Three equal discs, joined by rods on four lines, make a cage that carries two water probes down a tube of 237 mm bore in a buoy. From the tube's axis, the rods' M8 screws pass through 12 mm sleeves 98 mm out at 66, 114, 246 and 294°. A sonde with 55 mm spigots stands 40 mm out at 180°, and a UV probe with 35 mm spigots 50 mm out at 0°; a 10 mm pin 21 mm out at 0° keeps the latter from turning. Both must slide out sideways for service; until its toggle is opened, a steel band round the two draws them into their seats. A bar 7.9 mm thick runs down the tube's wall at 210° and must stop the cage from turning. Waves surge through the tube, and the cage, which is rated for 30 kg, is pulled up by hand. That makes 90 discs a year.

The disc slides on the tube's wet wall and has to let water past. HDPE suits both: it slides well with water as its lubricant and hardly swells. An outline cut straight through 15 mm sheet needs only a router.

At 232 mm across, it has 2.5 mm of play all round in the tube. The seats are slots open to the rim, 56 mm wide for the sonde and 36 mm for the UV probe, so each probe slides out on its own side. Behind the UV seat a 10.5 mm slot takes the pin. About 28 mm of solid web stays between the two probes.

Two 50 mm holes and the open slots let the surge through. A 10.5 mm notch at 210° rides on the tube's bar. The rod holes are 12.2 mm for the steel sleeves, which take the screws' clamping force so that the plastic does not creep under it.

The part in build123d (millimetres):

```python
"""Probe disc."""

from math import cos, radians, sin
from build123d import *

def sind(angle):
    return sin(radians(angle))


def cosd(angle):
    return cos(radians(angle))


def turned(x, y, angle):
    return x * cosd(angle) - y * sind(angle), x * sind(angle) + y * cosd(angle)


SKIN = 1.52
TUBE_R = 120
TUBE_KEY_D = 7.938
TUBE_KEY_ANGLE = 210
TUBE_KEY_AT = TUBE_R - SKIN - TUBE_KEY_D / 2
DISC_R, DISC_T, BUSH_D = 116, 15, 12
ROD_AT = 98
ROD_ANGLES = (66, 114, 246, 294)  # the instruments pass between the rods, along x
CARRIER_RODS = [turned(ROD_AT, 0, angle) for angle in ROD_ANGLES]
FLUSH_AT = 72
FLUSH_D = 50
SONDE_SEAT = 56
UV_SEAT = 36
UV_KEY_AT = -29
KEY_SLOT = 10.5
SONDE_AT, UV_AT = (-40, 0), (50, 0)
SHELF_R = 197


def flat(sketch, thickness):
    """A plate: its outline, from z = 0 up."""
    with BuildPart() as part:
        extrude(sketch, amount=thickness)
    return part.part


def holes(places, diameter):
    """Round holes as a sketch of their own, for the caller to cut out."""
    with BuildSketch() as sketch:
        with Locations(*places):
            Circle(diameter / 2)
    return sketch.sketch


def notch(at, width, angle):
    """A round end about that place, open to the outside in the direction of the angle."""
    with BuildSketch() as sketch:
        with Locations(Pos(*at) * Rot(0, 0, angle) * Pos(SHELF_R / 2, 0)):
            SlotCenterToCenter(SHELF_R, width)
    return sketch.sketch


def disc_outline(seats, ways):
    """Each seat is open to the rim, so that its instrument slides out sideways; a narrow one behind it takes the instrument's key."""
    with BuildSketch() as sketch:
        Circle(DISC_R)
        for at, width, angle in [*seats, (turned(TUBE_KEY_AT, 0, TUBE_KEY_ANGLE), KEY_SLOT, TUBE_KEY_ANGLE)]:
            add(notch(at, width, angle), mode=Mode.SUBTRACT)
        add(holes(CARRIER_RODS, BUSH_D + 0.2), mode=Mode.SUBTRACT)
        add(ways, mode=Mode.SUBTRACT)
    return sketch.sketch


seats = [(SONDE_AT, SONDE_SEAT, 180), (UV_AT, UV_SEAT, 0), ((UV_AT[0] + UV_KEY_AT, 0), KEY_SLOT, 0)]

result = flat(disc_outline(seats, holes([(0, -FLUSH_AT), (0, FLUSH_AT)], FLUSH_D)), DISC_T)
```
